The round rear housing of a robot gripper: it carries the hand and encloses the control board and the back of the motor. Zero is the robot's tool flange.

Behind, it slides over a fixed disc, 64.97 mm across, whose top is at 12. The disc has four M2.5 radial threads at 7, a quarter turn apart from 0 degrees, and a recess in its top, 35 mm across and 6 deep, for the motor's end. The housing must stay 1.5 clear of the flange. In front, the hand's body seats at 50 with a 64.5 mm pilot; its 69.6 mm rim begins at 51.5. It has four M3 threads, 6 deep, on a 50 circle at 45 degrees. A 22 mm motor runs back through the middle to 11.8. The board is a ring, 60 across, on three M2.5 pillars 8 long, on a 45 circle from 90 degrees. An M8 × 0.5 connector goes in radially at 21.5, at 180 degrees.

Load: 28 N m from the wrist. We make 600 a year, and the board should be reachable with the hand still attached.

I make it a cup with its floor toward the hand. When the four radial screws are out, the cup comes off the disc and the board lies open, with the hand still bolted on.

It is turned from 6061-T6, 69.5 mm across to run flush with the hand. The rear bore is 65 H7, and at 12 it steps down to 62, a ledge that stops on the disc and sets the length. The wall is 2.25 mm over the disc, enough for 1.5 mm deep countersinks. Over the board it is 3.75, which leaves the connector 3 mm of thread behind its spot face.

The floor is 5 mm thick. M3 × 10 screws pass through it and take 5 mm in the hand, and the pillars are tapped into it. A 24 mm hole lets the motor through. A shallow 65 mm recess in front takes the hand's pilot, and the rim ends 0.2 short, so the floor carries and the rim doesn't.

The model, in build123d:

```python
"""Gripper can. z runs toward the hand; the tool flange, the brief's zero, lies at z = 83.5 (FLANGE_STEP)."""

import functools
from collections import namedtuple
from build123d import *

FLANGE_STEP = 83.5
PITCH = {2: 0.4, 2.5: 0.45, 3: 0.5, 6: 1}
CLEAR = {2: 2.4, 2.5: 2.9, 3: 3.4, 6: 6.6}
SUNK_HEAD, SINK = 2.24, 0.15  # ISO 10642 head in diameters, and how far it lies under the face
LEAD_IN, EDGE = 0.5, 0.3
PILLAR_PCD = 45
PILLAR_ANGLE = 90
CAN_D = 69.5
CAN_START = 85
CAN_END = 135
CAN_BORE = 62
CAN_WALL = 5
ADAPTER_D = 65
ADAPTER_T = 12
CAN_ROW = 90.5
CAN_PLUG_AT = 105
SHELL_PILOT_D, SHELL_PILOT, SHELL_PCD, SHELL_SEAM = 65, 1.5, 50, 0.2
MOTOR_D = 22
FLIP = Rot(180, 0, 0)


def bolt_circle(pcd, count, z, start=0):
    """Places round the axis, looking up."""
    return [Rot(0, 0, start + 360 * k / count) * Pos(pcd / 2, 0, z) for k in range(count)]


def round_about(d, count, z, start=0):
    """Places on a diameter, looking outward."""
    return [spot * Rot(0, 90, 0) for spot in bolt_circle(d, count, z, start)]


def flipped(spots):
    return [spot * FLIP for spot in spots]


def outline(profile):
    """A turned profile of (diameter, z) or (diameter, z, chamfer) as points (radius, z)."""
    corners, points = [Vector(p[0] / 2, p[1]) for p in profile], []
    for k, (p, here) in enumerate(zip(profile, corners)):
        sides = (corners[k - 1], corners[(k + 1) % len(corners)])
        points += [here + (side - here).normalized() * p[2] for side in sides] if len(p) > 2 else [here]
    return [(p.X, p.Y) for p in points]


def half_section(profile):
    with BuildSketch(Plane.XZ) as section:
        with BuildLine():
            Polyline(*outline(profile), close=True)
        make_face()
    return section.sketch


Drilling = namedtuple("Drilling", "spot d depth sink tap tap_depth pitch kind", defaults=(0, 0, 0, 0, "drill"))  # it runs toward the spot's -z


def clearance(spots, m, depth):
    return [Drilling(spot, CLEAR[m], depth) for spot in spots]


def countersunk(spots, m, depth):
    return [Drilling(spot, CLEAR[m], depth, sink=round(SUNK_HEAD * m + 2 * SINK, 2)) for spot in spots]


def tapped(spots, m, depth, pitch=0):
    pitch = pitch or PITCH[m]
    return [Drilling(spot, round(m - pitch, 2), round(depth + 3 * pitch, 2), tap=m, tap_depth=depth, pitch=pitch) for spot in spots]


def spot_faced(spots, d, depth):
    return [Drilling(spot, d, depth, kind="flat") for spot in spots]


def pilot_drill(d):
    return round(d, 1) - 0.2


@functools.cache
def hole_shape(d, depth, sink, tap, tap_depth, pitch, kind):
    if tap:
        wall = [(tap, 1), (tap, -tap_depth), (d, -tap_depth), (d, -depth)]
    elif sink:
        wall = [(sink + 2, 1), (d, (d - sink) / 2), (d, -depth)]
    elif kind == "ream":
        wall = [(d + 2 * EDGE, 1), (d + 2 * EDGE, 0), (d, -EDGE), (d, -depth), (pilot_drill(d), -depth), (pilot_drill(d), -depth - 0.6)]
    elif kind == "chamfer":
        wall = [(d + 2 * EDGE, 1), (d + 2 * EDGE, 0), (d, -depth)]
    else:
        wall = [(d, 1), (d, -depth)]
    point = 0 if kind in ("flat", "chamfer") else 0.3 * wall[-1][0]
    with BuildPart() as shape:
        revolve(half_section([(0, 1), *wall, (0, wall[-1][1] - point)]), Axis.Z)
    return shape.part


def holes(drillings):
    return [hole.spot * hole_shape(*hole[1:]) for hole in drillings]


def pillar_spots(z):
    return flipped(bolt_circle(PILLAR_PCD, 3, z, PILLAR_ANGLE))


ADAPTER_TOP = FLANGE_STEP + ADAPTER_T
CAN_RIM = CAN_END - SHELL_SEAM
CAN = [(ADAPTER_D, CAN_START, LEAD_IN), (CAN_D, CAN_START, EDGE), (CAN_D, CAN_RIM, EDGE), (SHELL_PILOT_D, CAN_RIM), (SHELL_PILOT_D, CAN_END - SHELL_PILOT), (MOTOR_D + 2, CAN_END - SHELL_PILOT),
       (MOTOR_D + 2, CAN_END - SHELL_PILOT - CAN_WALL), (CAN_BORE, CAN_END - SHELL_PILOT - CAN_WALL), (CAN_BORE, ADAPTER_TOP), (ADAPTER_D, ADAPTER_TOP)]
CAN_FLOOR = CAN_END - SHELL_PILOT - CAN_WALL
CAN_PLUG_SPOT = round_about(CAN_D - 1.5, 1, CAN_PLUG_AT, 180)[0]


def shell_screw_spots(z):
    return flipped(bolt_circle(SHELL_PCD, 4, z, 45))


def can_holes():
    return (countersunk(round_about(CAN_D, 4, CAN_ROW), 2.5, 3.5) + clearance(shell_screw_spots(CAN_FLOOR), 3, CAN_WALL + 0.5) + tapped(pillar_spots(CAN_FLOOR), 2.5, 6)
            + spot_faced([CAN_PLUG_SPOT * Pos(0, 0, 0.75)], 13, 0.75) + tapped([CAN_PLUG_SPOT], 8, 4.5, 0.5))


with BuildPart() as can:
    revolve(half_section(CAN), Axis.Z)
    add(holes(can_holes()), mode=Mode.SUBTRACT)

result = can.part
```
